The robot's last piece is the face that tools bolt to. Towards the tool it must be ISO 9409-1-100-6-M8: 125 mm outside, 63 H7 pilot, six M8 on a 100 mm circle and an 8 mm pin hole.

Behind it is the output of the last reducer, 86 mm across, with eight blind M8 threads on 23.5 mm radius and, in line with one of them, a radial slot at 35 mm radius for a 6 mm dowel. A 28 mm hollow in its middle leads into the reducer, and an O-ring of 32 mm bore and 1.5 mm cord lies in the face round it. Taking that output face as zero, the tool face belongs at 22 mm. The reducer's fixed case, 104 mm across, begins 5 mm behind zero and must not be touched. The gauge that sets the joint's zero needs a 5 mm hole in the flange's rim, 5 mm deep, 11 mm in front of the output face and opposite the tool's pin hole.

Tools can tilt it with 720 N m and twist it with 410 at peak, and customers change them often. It works in detergent spray, and water mustn't find a way into the reducer from the front. 1,500 a year.

Tools come and go, so threads and pilot must wear well. That speaks for steel rather than aluminium, and the detergent spray for a stainless one. Blackened C45 would fail there: blackening holds off rust only while it is oiled, the detergent washes the oil off, and pilot and threads rust. So the flange is of stainless 1.4057, quenched and tempered to 800 MPa; it is turned from bar, drilled and tapped on the mill, and left bare. Stainless tool screws can seize in stainless threads, so they go in greased.

The back has an 86 mm recess, 3 mm deep, that centres the flange on the reducer. From there the outside is only 100 mm for 7 mm, and it stops 2 mm short of the fixed case before it widens to 125.

The eight screws go in from the front, inside the 63 mm pilot. Their heads sink 8.5 mm, half a millimetre below its floor, and leave 7.5 mm of steel to clamp. A tilt of 720 N m adds at most 4 × 720 / (8 × 0.047) = 7.7 kN to one screw.

The six tool threads are blind, 13 mm deep, so they open no path for water. The eight screw holes do go right through, but they come out 1.5 mm outside the O-ring, which the flange's flat back presses, and the reducer's threads behind them are blind.

The part in FreeCAD (millimetres):

```python
"""Tool flange, of stainless steel 1.4057, quenched and tempered to 800 MPa, left bare. z runs towards the tool from the wrist's centre: the reducer's output face, the brief's zero, is at z = 153, and the tool face at z = 175."""

import math
import FreeCAD as App
import Part
from FreeCAD import Vector


def polar(radius, angle):
    return (radius * math.cos(math.radians(angle)), radius * math.sin(math.radians(angle)))


def ring(radius, count):
    return [polar(radius, 360 * k / count) for k in range(count)]


PITCH = {3: 0.5, 4: 0.7, 5: 0.8, 6: 1, 8: 1.25, 10: 1.5, 12: 1.75, 16: 2}
DOWEL = {6: 12, 8: 20}  # diameter: length
DRILL_POINT = math.tan(math.radians(20))


def pin_hole(way, level, d, spot):
    """For the dowel that clocks a flange; the mating face has a radial slot, so that its pilot alone centres it."""
    return (way, level, [spot], d, DOWEL[d] / 2 + 1, "ream")


def zero_hole(way, level, spot):
    """Each joint has one on either link. They line up at the axis's zero, and take the two pins of the mastering gauge."""
    return (way, level, [spot], 5, 5, "jig ream")


HAND_LENGTH = 175


class J6:
    level = 153
    carrier = 86
    out_bolts = ring(23.5, 8)
    pin = 6
    out_pin = (35, 0)


# outer, inner, edge; steps: (diameter, from, to); edge: chamfer
TOOL_FLANGE = ([(100, 150, 157), (125, 157, HAND_LENGTH)],
               [(J6.carrier, 150, J6.level), (0, J6.level, 169), (63, 169, HAND_LENGTH)],
               0.5)
TOOL_BOLTS, TOOL_PIN = ring(50, 6), (0, 50)
FLANGE_PINS = [pin_hole("-Z", J6.level, J6.pin, polar(*J6.out_pin))]
# way, level, points, d, depth, kind, head
FLANGE_CUTS = [("+Z", 169, J6.out_bolts, 9, 16, "through", (14, 8.5)),
               ("+Z", HAND_LENGTH, TOOL_BOLTS, 8, 13, "tap"),
               ("+Z", HAND_LENGTH, [TOOL_PIN], 8, 10, "ream"),
               *FLANGE_PINS,
               zero_hole("-Y", -62.5, (0, 164))]
WAYS = {"-Y": Vector(0, -1, 0), "+Z": Vector(0, 0, 1), "-Z": Vector(0, 0, -1)}


def point(way, level, u, v):
    return Vector(u, level, v) if way[1] == "Y" else Vector(u, v, level)


def revolved(profile):
    """A profile of (radius, level) revolved about z."""
    pts = [Vector(r, 0, z) for r, z in profile]
    face = Part.Face(Part.makePolygon(pts + pts[:1]))
    return face.revolve(Vector(0, 0, 0), Vector(0, 0, 1), 360)


def side(steps, edge, outward):
    """(radius, level) along one side of a stepped round piece, with its outer corners chamfered."""
    line = []
    for k, (d, start, end) in enumerate(steps):
        r = d / 2
        for level, along, other in ((start, 1, k - 1), (end, -1, k + 1)):
            rise = (r - steps[other][0] / 2) * outward if 0 <= other < len(steps) else math.inf
            if r and rise > 1.2 * edge:
                line += [(r - outward * edge, level), (r, level + along * edge)][::along]
            else:
                line.append((r, level))
    return line


def stepped(outer, inner, edge):
    return revolved(side(outer, edge, 1) + side(inner, edge, -1)[::-1])


def hole_profile(d, depth, kind, head):
    r = d / 2
    top = [(0, 10), (head[0] / 2, 10), (head[0] / 2, -head[1]), (r, -head[1])] if head else [(0, 0.5), (r, 0.5)]
    if kind == "through":
        return top + [(r, -depth - 0.5), (0, -depth - 0.5)]
    if kind == "jig ream":
        return top + [(r, -depth), (0, -depth - 0.6 * r)]
    if kind == "tap":
        core, drilled = r - PITCH[d] / 2, depth + 2 * PITCH[d]
    else:
        core, drilled = r - 0.1, depth + 1
    return top + [(r, -depth), (core, -depth), (core, -drilled), (0, -drilled - core * DRILL_POINT)]


def cutters(way, level, points, d, depth, kind, head=None):
    """The solids that a machined feature takes away."""
    turn = App.Rotation(Vector(0, 0, 1), WAYS[way])
    tools = []
    for u, v in points:
        tool = revolved(hole_profile(d, depth, kind, head))
        tool.Placement = App.Placement(point(way, level, u, v), turn)
        tools.append(tool)
    return tools


flange = stepped(*TOOL_FLANGE)
for cut in FLANGE_CUTS:
    flange = flange.cut(cutters(*cut))

result = flange
Part.show(result)
```
